- Keeps spilled drinks from running down beside an aluminium post where it passes through a robot's deck.
- Datum: the post's axis, on the deck.
- Post: 28 × 60 mm, corners 3 mm. It has open slots in the middle of one 28 mm face and at ±15 mm on one 60 mm face. The slot in the other 28 mm face is already plugged.
- Each slot: 8.2 mm wide for 2.1 mm, then 16.5 mm wide down to 4.6 mm, narrowing to 8.7 mm at 8.5 mm deep.
- Deck opening: 29 × 61 mm.
- A cover presses down from above. Its recess is 37 × 71 mm and 3.4 mm high.
- The deck is lifted up the posts for service.
- Two posts a robot, 300 a year.

A plain rectangular gasket would leave three open channels straight into the electronics, so the seal has to fill the slots too. I cut it from closed-cell foam sheet, which doesn't soak up drink and squeezes into corners. The hole follows the post's outline, with a tongue for each of the three open slots. At the plugged slot its edge runs straight.

The hole is 0.3 mm tight all round, so the foam hugs the metal and can still slide when the deck is lifted. Outside, 36 × 70 mm covers the deck's opening by 3.5 mm at the sides and 4.5 mm at the ends, and drops into the cover's recess with 0.5 mm to spare.

The sheet is 5 mm thick. The cover squeezes it by about a third, to 3.4 mm, which presses it on the deck. Neither cover nor deck reaches into the slots, so the tongues aren't squeezed there and seal only by being 0.3 mm oversize all round. One shape turned over serves the opposite post.

CAD program (CadQuery, mm):

```python
"""Post seal. Hugs a post, with a tongue in each of its three open slots; the cover squeezes it on the deck. Drawn free."""

import cadquery as cq

SIDES = (1, -1)  # right, left
FOAM_T = 5
SEAL_SIZE = (36, 70)
SEAL_GRIP = 0.3
POST_W = 28
POST_DEPTH = 60
POST_CORNER = 3
SLOT_Y, SLOT_W, SLOT_LIP, SLOT_DEPTH = 15, 8.2, 2.1, 8.5
SLOT_SIDE = [(SLOT_W / 2, 0), (SLOT_W / 2, SLOT_LIP), (8.25, SLOT_LIP), (8.25, 4.6), (4.35, SLOT_DEPTH)]


def mirrored(side):
    """A whole outline from its right side."""
    return side + [(-x, y) for x, y in reversed(side)]


def profile():
    """The post's outer section, its top face on XY; +x is the closed, outer side."""
    section = cq.Workplane("XY").rect(POST_W, POST_DEPTH).extrude(-FOAM_T).edges("|Z").fillet(POST_CORNER)
    slot = cq.Workplane("XY").polyline(mirrored(SLOT_SIDE)).close().extrude(-FOAM_T)
    section = section.cut(slot.rotate((0, 0, 0), (0, 0, 1), 180).translate((0, POST_DEPTH / 2, 0)))
    for s in SIDES:
        section = section.cut(slot.rotate((0, 0, 0), (0, 0, 1), -90).translate((-POST_W / 2, s * SLOT_Y, 0)))
    return section


# the front slot has its plug
plug = (
    cq.Workplane("XY")
    .center(0, -POST_DEPTH / 2 + (SLOT_DEPTH + 1) / 2)
    .rect(POST_W - 2 * POST_CORNER, SLOT_DEPTH + 1)
    .extrude(-FOAM_T)
)
post = (
    profile()
    .union(plug)
    .faces(">Z")
    .wires()
    .toPending()
    .offset2D(-SEAL_GRIP, "intersection")
    .extrude(FOAM_T, combine=False)
)
seal = (
    cq.Workplane("XY")
    .rect(*SEAL_SIZE)
    .extrude(FOAM_T)
    .edges("|Z")
    .fillet(POST_CORNER)
    .cut(post)
)

result = seal
```
